A smooth pulley runs on the back of a car's accessory belt, on a bought ball bearing. Datum: the bearing's axis and middle plane, which is also the belt's.

- Belt: 21.4 mm wide, wandering 1 mm to each side. The smallest diameter allowed is 60 mm.
- Load 570 N at peak; 6,000 rpm on average.
- Bearing: sealed, 40 outside, 12 wide. It must be held both ways along its axis; its seal and inner ring stay free inside radius 18.
- Engine side: the arm comes within 13.1 mm of the middle plane, out to radius 26.7.
- Front: a dust shield, radius 22.5, stands 8.3 mm from the middle plane.
- No seam or gate mark where the belt runs.
- Low mass and cost; -40 to 120 °C, road grit.
- 200,000 a year.

Moulding the pulley round the finished bearing saves a machined seat and a press fit. PA6-GF30 has the stiffness and stands the heat. Lips, 1.5 mm wide, close over both faces of the outer ring and hold it; they end 0.8 mm short of the shield.

The rim is 70 mm across and 25 wide. Its edges are rounded by 0.6 mm, which leaves 23.8 mm flat, or 1.2 to each side of the belt.

A solid body would shrink unevenly, so rim and web are both 2.4 mm thick. The web sits in the middle, and 44 thin ribs on each side of it, 1.2 mm thick, carry the rim. Inside the rim, everything drafts away from the web.

Four small posts on the front lead the plastic into the web evenly. The mould parts at the rim's front edge, so the belt face has no seam. It keeps half a degree of draft, about 0.4 mm in diameter across its width.

CAD program (FreeCAD, mm):

```python
"""Pulley."""

import math

import FreeCAD as App
import Part
from FreeCAD import Vector

PLASTIC_DRAFT = 0.5
PULLEY_R = 35
PULLEY_WIDTH = 25
PULLEY_WALL = 2.4
RIBS, RIB_THICK, HUB_R, HUB_LIP = 44, 1.2, 23, 1.5
GATES, GATE_R, GATE_POST = 4, 26.5, 3  # posts on the front ribs, through which the web is filled evenly
BEARING_D = 40
BEARING_WIDTH = 12

ORIGIN, UP = Vector(0, 0, 0), Vector(0, 0, 1)


def lean(height, angle):
    return height * math.tan(math.radians(angle))


def turned(points):
    """Solid of revolution about an upright axis, from (radius, height) or (radius, height, corner radius)."""
    outline = [Vector(p[0], 0, p[1]) for p in points]
    corners = []  # the points along each corner: one if sharp, three on the arc if rounded
    for i, (p, spec) in enumerate(zip(outline, points)):
        if len(spec) < 3:
            corners.append([p])
            continue
        corner = spec[2]
        back = (outline[i - 1] - p).normalize()
        ahead = (outline[(i + 1) % len(outline)] - p).normalize()
        angle = back.getAngle(ahead) / 2
        setback = corner / math.tan(angle)
        middle = (back + ahead).normalize() * (corner / math.sin(angle) - corner)
        corners.append([p + back * setback, p + middle, p + ahead * setback])

    edges = []
    for i, corner in enumerate(corners):
        edges.append(Part.LineSegment(corners[i - 1][-1], corner[0]).toShape())
        if len(corner) == 3:
            edges.append(Part.Arc(*corner).toShape())
    return Part.Face(Part.Wire(edges)).revolve(ORIGIN, UP, 360)


def pulley_section():
    """Rim, middle web and hub, about the pulley's own centre."""
    # the belt face has the mould's draft
    half, lip = PULLEY_WIDTH / 2, BEARING_WIDTH / 2 + HUB_LIP
    inside, seat, web = PULLEY_R - PULLEY_WALL, BEARING_D / 2, PULLEY_WALL / 2
    side = [(inside, half, 0.4), (inside - lean(half, 1), web, 0.8), (HUB_R + lean(lip, 1), web, 0.8), (HUB_R, lip, 0.6),
            (seat - HUB_LIP + 0.1, lip), (seat - HUB_LIP, BEARING_WIDTH / 2), (seat, BEARING_WIDTH / 2)]
    return [(PULLEY_R - lean(PULLEY_WIDTH, PLASTIC_DRAFT), half, 0.6), *side, *[(r, -z, *c) for r, z, *c in reversed(side)], (PULLEY_R, -half, 0.6)]


half, lip = PULLEY_WIDTH / 2, BEARING_WIDTH / 2 + HUB_LIP
inner, outer = HUB_R - 1, PULLEY_R - PULLEY_WALL + 0.5

edge = [(inner, lip - 0.3), (HUB_R + 2, lip - 3), (outer, half - 0.6)]  # falls from the rim, and rises again to the hub
rib_outline = [Vector(r, -RIB_THICK, z) for r, z in [*edge, *[(r, -z) for r, z in reversed(edge)]]]
rib_side = Part.Face(Part.makePolygon([*rib_outline, rib_outline[0]])).extrude(Vector(0, 2 * RIB_THICK, 0))

root = RIB_THICK / 2
tip = root - lean(half, PLASTIC_DRAFT)
rib_section = [Vector(inner - 1, y, z) for y, z in
               [(root, 0), (tip, half), (-tip, half), (-root, 0), (-tip, -half), (tip, -half)]]
rib = (
    Part.Face(Part.makePolygon([*rib_section, rib_section[0]]))
    .extrude(Vector(outer - inner + 2, 0, 0))
    .common(rib_side)
)
post = turned([(0, -half), (GATE_POST / 2, -half), (GATE_POST / 2 + lean(half, PLASTIC_DRAFT), 0), (0, 0)])
post = post.translated(Vector(GATE_R, 0, 0))

ribs = [rib.rotated(ORIGIN, UP, 360 * i / RIBS) for i in range(RIBS)]
posts = [post.rotated(ORIGIN, UP, 360 * i / GATES) for i in range(GATES)]

result = turned(pulley_section()).multiFuse(ribs + posts).removeSplitter()
Part.show(result)
```
